A vacuum pump's aluminium body needs a KF25 flange for the hose to its backing pump. The flange is a separate part, 200 a year.

Zero is the flat seat on the body, with distances outward positive. The body has an M14×1 thread down to −19.5, opened to Ø14.25 for the first 3 mm. Round its mouth is a recess of Ø17.8, 1.15 deep, for an O-ring 14 inside with 1.5 cord, which needs a smooth inner wall. Gas arrives through a 10.5 mm passage behind the thread.

The flange follows ISO 2861: 40 outside, recess 26.2 by 2.5, rim 3, back at 15°. Its face may stand up to 30 from the seat, and the clamp needs free space behind the rim. It carries the hose's weight and the knocks of people changing it. The gas is at 0.1 mbar or less.

Clamps and knocks would soon mark an aluminium flange, so I turn this from stainless 304 in one piece, with the KF25 face and the thread on one axis.

A 19.5 mm shoulder covers the O-ring's recess and stops on the body, which squeezes the cord 23%. Below the shoulder the first 2.5 mm is a plain 14 mm land, so the O-ring closes on a smooth wall and not on thread. A 12.6 mm relief follows, then the thread, down to −18.

The bore is 10.5 mm from the flange inward but narrows to 9 mm from 3 mm above the shoulder. At 10.5 mm the wall under the relief would be only 1.05 mm; now it is 1.8 mm. The price is a little flow.

The face stands 19.5 mm out. That leaves room for two 17 mm spanner flats, 8 mm wide, and for the clamp behind the rim.

The part in FreeCAD (millimetres):

```python
"""Foreline stub."""

from math import radians, tan

import FreeCAD as App
import Part
from FreeCAD import Vector

RELIEF_W = 2
THREAD_LEAD = 0.7
KF_R, KF_RIM, KF_TAPER, KF_RECESS_R, KF_RECESS = 20, 3, 15, 13.1, 2.5
STUB_L = 19.5
STUB_D = 19.5
STUB_BORE = 10.5
STUB_PORT_D, STUB_THREAD_L, STUB_RELIEF_D = 14, 18, 12.6
STUB_LAND = 2.5
STUB_THROAT, STUB_THROAT_END = 9, 3  # the bore narrows to leave wall under the relief
STUB_FLATS = 17
STUB_FLATS_AT = 7
STUB_FLATS_W = 8


def section(profile):
    """Half section through the axis, from (radius, height) corners."""
    points = [Vector(r, 0, z) for r, z in profile]
    return Part.Face(Part.makePolygon(points + points[:1]))


def ring(inner, outer, low, high):
    return section([(inner, low), (outer, low), (outer, high), (inner, high)])


STUB_R = STUB_D / 2
STUB_OUTSIDE = [(STUB_PORT_D / 2 - THREAD_LEAD, -STUB_THREAD_L), (STUB_PORT_D / 2, THREAD_LEAD - STUB_THREAD_L),
                (STUB_PORT_D / 2, 0), (STUB_R, 0), (STUB_R, STUB_L - KF_RIM - (KF_R - STUB_R) * tan(radians(KF_TAPER))),
                (KF_R, STUB_L - KF_RIM), (KF_R, STUB_L)]
STUB_RECESS = [(KF_RECESS_R, STUB_L), (KF_RECESS_R, STUB_L - KF_RECESS)]

profile = section([*STUB_OUTSIDE, *STUB_RECESS, (STUB_THROAT / 2, STUB_L - KF_RECESS), (STUB_THROAT / 2, -STUB_THREAD_L)])
stub = profile.revolve(Vector(0, 0, 0), Vector(0, 0, 1), 360)
stub = stub.cut(Part.makeCylinder(STUB_BORE / 2, STUB_L - STUB_THROAT_END, Vector(0, 0, STUB_THROAT_END)))
relief = ring(STUB_RELIEF_D / 2, STUB_R, -STUB_LAND - RELIEF_W, -STUB_LAND)
stub = stub.cut(relief.revolve(Vector(0, 0, 0), Vector(0, 0, 1), 360))
for side in (-1, 1):
    corner = Vector(-STUB_D / 2, side * (STUB_FLATS / 2 + 1) - 1, STUB_FLATS_AT - STUB_FLATS_W / 2)
    stub = stub.cut(Part.makeBox(STUB_D, 2, STUB_FLATS_W, corner))

result = stub
Part.show(result)
```
